A model-car wheel has to be driven by a gear motor's plain shaft. Design the piece between them, for a small indoor robot. Distances run outward from the motor's face.

- Shaft: 5.98 mm diameter, ends at 21 mm with a 0.3 mm chamfer; its last 12 mm has a flat, 5.5 mm across.
- Motor boss: 12 mm diameter, ends at 6 mm, must not be rubbed.
- Wheel: hexagon pocket 12.1 mm across flats, from 22 to 27 mm; behind its floor is a web with a 4.5 mm hole, for an M4 stud and nut. Inboard of the pocket there is a free bore of 30 mm.
- Torque: 0.5 N m peak, both ways.
- Load: up to 98 N across the shaft, at 30 mm.
- The wheel comes off often; this piece stays on the shaft.
- Twenty a year.

Hexagon bar of 12 mm already has the wheel's driving flats, so the piece is sawn off, turned at the ends and drilled. Free-cutting steel takes the small threads cleanly.

It is 20 mm long, from 7 to 27 mm: it fills the pocket's depth and, as drawn, clears the boss by 1 mm. The shaft's seat is reamed to 6 mm for a length of 14 mm, so the wheel runs true. The 5.8 mm pilot hole goes 0.6 mm deeper, and its shoulder stops the shaft by the chamfer, once the end is 0.2 mm into the pilot hole; that sets the gap to the boss, 0.8 mm, without measuring.

Two M3 set screws, 5 and 11 mm from the motor end, both land on the flat and have 3 mm of wall to thread into. The outer end has 4.5 mm of M4 thread for the stud. Both ends are chamfered down to 11.4 mm, so the corners lead into the pocket.

The model, in CadQuery:

```python
"""Hub. Its end toward the motor is at z = 0, 7 mm out from the motor's face: a reamed seat for the shaft there, and an M4 thread for the stud opposite."""

import math
import cadquery as cq

DECK_W = 240
MOTOR_SHEET = 3
WHEEL_AT = 127  # the wheel's inner face; each place named _AT counts from the robot's centre line
RIM_RECESS = 12
RIM_POCKET = 5
HUB_AF = 12
HUB_L, HUB_THREAD, HUB_SCREWS = 20, 4.5, (5, 11)  # both set screws bear on the shaft's flat
HUB_PILOT_D, HUB_CORE_D, HUB_END_D, HUB_MOUTH = 5.8, 3.3, 11.4, 0.3
HUB_AT = WHEEL_AT + RIM_RECESS + RIM_POCKET - HUB_L
MOTOR_BRACKET_AT = DECK_W / 2
MOTOR_AT = MOTOR_BRACKET_AT - MOTOR_SHEET
SHAFT_D = 6
SHAFT_L = 21
HUB_SEAT = MOTOR_AT + SHAFT_L - HUB_AT  # the shaft's end stops the hub clear of the motor's boss
HUB_PILOT = HUB_SEAT + 0.6

seat, pilot, core, end = SHAFT_D / 2, HUB_PILOT_D / 2, HUB_CORE_D / 2, HUB_END_D / 2
turned = (
    cq.Workplane("XZ")
    .polyline([
        (seat + HUB_MOUTH, 0), (end, 0), (end + 2, 2), (end + 2, HUB_L - 2), (end, HUB_L),
        (4 / 2, HUB_L), (4 / 2, HUB_L - HUB_THREAD), (core, HUB_L - HUB_THREAD),
        (core, HUB_PILOT + (pilot - core) / math.tan(math.radians(59))), (pilot, HUB_PILOT),
        (pilot, HUB_SEAT), (seat, HUB_SEAT), (seat, HUB_MOUTH),
    ])
    .close()
    .revolve(360, (0, 0, 0), (0, 1, 0))
)
screws = cq.Workplane("XZ").pushPoints([(0, z) for z in HUB_SCREWS]).circle(3 / 2).extrude(HUB_AF)  # M3 set screws
hub = (
    cq.Workplane("XY")
    .polygon(6, HUB_AF / math.cos(math.radians(30)))
    .extrude(HUB_L)
    .intersect(turned)
    .cut(screws)
)

result = hub
```
